Dust and crumbs fall on a small indoor slide, and this part keeps them off its 8 mm lead screw, which runs along the mid-plane. It stays still while a U-shaped carriage travels past: the carriage's cheeks have their inner faces 14.5 mm either side of the mid-plane, and the web joining them has its top 35 mm above the slide's underside. Loads are bolted across the cheeks at 47 mm. The part spans two end plates held 167 mm apart by the frame, and must not hold them apart itself. At ±9.5 mm and height 39 mm, one plate has clearance holes for M2.5 screws and the other has 3 mm pins standing out 6 mm. It carries no load beyond a knock by hand. The yearly need is 1,500.

The section is the same from end to end, so I extrude it in 6063, saw it and mill it to 166.8 mm. The 0.2 mm it gives away leaves the spacing of the plates to the frame.

It is a shallow arch 2 mm thick with a round lobe along each edge. The lobes are 6 mm across because they must hold the end fixings: M2.5 threads 9 mm deep at one end, and 3.1 mm holes for the pins at the other, with 0.95 mm of wall at the thinnest, below them. The loose pin holes let the cover slide on without a fight.

Over the lobes it is 25 mm wide, which leaves 2 mm to each cheek and still covers the screw three times over. Its lower edge at 36.5 mm clears the web by 1.5 mm, and the tops of the lobes, at 42 mm, leave 5 mm under the load. Six fine grooves run along the top.

CAD program (build123d, mm):

```python
"""Cover."""

from build123d import *

SIDES = (-1, 1)
LENGTH = 167
WIDTH = 42
RIB_R = 0.3
LOBE_DEPTH = 9
PIN_LOOSE = 3.1
PIN_DEPTH = 8
LOBE_Y, LOBE_Z, LOBE_R, SKIRT_Z = 9.5, 39, 3, 36.5
CROWN_Z, CROWN_R, COVER_T = 41.5, 45, 2
COVER_L = LENGTH - 0.2  # the base alone spaces the plates
COVER_RIB_YS = (3.7, 5, 6.3)
LOBES = [(s * LOBE_Y, LOBE_Z) for s in SIDES]


def across(x):
    """The plane square to the axis at x; its coordinates are y and z."""
    return Plane.YZ.offset(x)


def holes(plane, points, diameter, depth):
    """Cylinders from a plane, against its normal if depth is negative."""
    with BuildPart() as p:
        with BuildSketch(plane), Locations(*points):
            Circle(diameter / 2)
        extrude(amount=depth)
    return p.part


def cover_section():
    with BuildSketch() as s:
        with Locations((0, CROWN_Z - CROWN_R)):
            Circle(CROWN_R)
            Circle(CROWN_R - COVER_T, mode=Mode.SUBTRACT)
        with Locations((0, LOBE_Z)):
            Rectangle(2 * LOBE_Y, 4 * LOBE_R, mode=Mode.INTERSECT)
        with Locations(*LOBES):
            Circle(LOBE_R)
        with Locations(*[(y, (z + SKIRT_Z) / 2) for y, z in LOBES]):
            Rectangle(2 * LOBE_R, LOBE_Z - SKIRT_Z)
        with Locations((0, SKIRT_Z - 1)):
            Rectangle(WIDTH, 2, mode=Mode.SUBTRACT)
        fillet(s.vertices().group_by(Axis.Y)[0], 0.6)
        with Locations(*[(side * y, CROWN_Z - y * y / (2 * CROWN_R)) for y in COVER_RIB_YS for side in SIDES]):
            Circle(RIB_R, mode=Mode.SUBTRACT)
    return s.sketch


with BuildPart() as p:
    with BuildSketch(across(0)):
        add(cover_section())
    extrude(amount=COVER_L)
    add([holes(across(0), LOBES, 2.5, LOBE_DEPTH), holes(across(COVER_L), LOBES, PIN_LOOSE, -PIN_DEPTH)], mode=Mode.SUBTRACT)

result = p.part
```
